An adjusting screw sets the gap between two brush wheels by propping the arm that carries the upper one. Design the piece that holds this screw on the machine's housing.

Take the lower spindle's axis as zero, y rearward and z up; everything is centred on one plane. The housing's upright front face is at y -15.5, with M4 threads at z -30.5 and -17.5. Its foot flange starts below z -44.5.

The screw is M6 x 40 with a knob. It rises rearward at 45 degrees through the point y -15.9, z 15.9, 22.5 from the spindle axis. As set, its tip is 6.9 beyond that point. From there it must go 7 further in, with a 5.2 lock nut between the knob and your part, and 4.5 out.

The arm presses down the screw with at most 45 N. The setting must stay put in a running machine. Dry workshop, 500 pieces a year.

The screw needs a thread square to its axis, 45 degrees off the face that carries it. A strip of S235, 15 x 4, with one bend does that. It is laser-cut and bent without special tooling, then drilled and tapped, because holes so near a bend would be pulled out of shape. It is blackened.

The leg is flat for 26, so the upper M4 head lies clear of the bend. Its holes are 4.5. The inside radius of the bend is 4, and the tab runs on for 22. The M6 thread sits 14 along it, with four turns in the plate.

The tab's lower face is 12.3 from the knob as set. That holds the lock nut and 7.1 of travel.

The load acts 22.5 from the upper hole: 45 x 22.5 = 1,010 N mm. Across that hole 10.5 x 4 remains, a section modulus of 28 mm³, so the stress is 36 MPa. The steel is far from yielding, and the gap holds.

The model, in build123d:

```python
"""Gap bracket. Origin: middle of the lower edge that lies on the housing."""

import math
from build123d import *

CLEAR = {3: 3.4, 4: 4.5, 5: 5.5, 6: 6.6}            # clearance holes
HOUSING_FRONT = 15.5
GAP_ANGLE = 45
GAP_OFFSET = 22.5                                   # of the screw's axis, above the lower spindle: it points at the upper one
BRACKET_W, BRACKET_T, BRACKET_R, BRACKET_CORNER = 15, 4, 4, 1.5
BRACKET_FOOT, BRACKET_LEG, BRACKET_TAB = -37.5, 26, 22
BRACKET_HOLES = (7, 20)                             # above its lower end


def polar(radius, degrees):
    return radius * math.cos(math.radians(degrees)), radius * math.sin(math.radians(degrees))


def across(x):
    """The plane square to the spindles at x; its sketches are drawn in y and z."""
    return Plane.YZ.offset(x)


def facing(at, way):
    """A place whose z points the given way."""
    return Location(Plane(origin=at, z_dir=way))


def drill(places, diameter, depth):
    """Flat-bottomed holes that go in against each place's z."""
    return [place * Solid.make_cylinder(diameter / 2, depth, Plane.XY.offset(-depth)) for place in places]


BRACKET_KNEE = (-HOUSING_FRONT - BRACKET_T - BRACKET_R, BRACKET_FOOT + BRACKET_LEG)      # centre of its bend, from the lower spindle
GAP_WAY = Vector(0, *polar(1, GAP_ANGLE))
GAP_SIDE = Vector(0, *polar(1, GAP_ANGLE + 90))
TAB_UNDER = Vector(0, *BRACKET_KNEE).dot(GAP_WAY) + BRACKET_R                        # the tab's lower face, along the screw
BRACKET_THREAD = GAP_SIDE * GAP_OFFSET + GAP_WAY * (TAB_UNDER + BRACKET_T) - Vector(0, -HOUSING_FRONT, BRACKET_FOOT)      # its upper mouth, on the bracket

with BuildPart() as bracket:
    with BuildSketch(across(0)):
        with BuildLine():
            leg = Line((-BRACKET_T / 2, 0), (-BRACKET_T / 2, BRACKET_LEG))
            bend = JernArc(leg @ 1, leg % 1, BRACKET_R + BRACKET_T / 2, GAP_ANGLE)
            PolarLine(bend @ 1, BRACKET_TAB, direction=bend % 1)
        trace(line_width=BRACKET_T)
    extrude(amount=BRACKET_W / 2, both=True)
    ends = bracket.faces().filter_by(GeomType.PLANE).sort_by(SortBy.AREA)[:2]
    fillet([edge for end in ends for edge in end.edges().sort_by(SortBy.LENGTH)[:2]], BRACKET_CORNER)
    add(drill([facing((0, 0, z), (0, 1, 0)) for z in BRACKET_HOLES], CLEAR[4], BRACKET_T), mode=Mode.SUBTRACT)
    add(drill([facing(BRACKET_THREAD, GAP_WAY)], 6, BRACKET_T), mode=Mode.SUBTRACT)      # M6

result = bracket.part
```
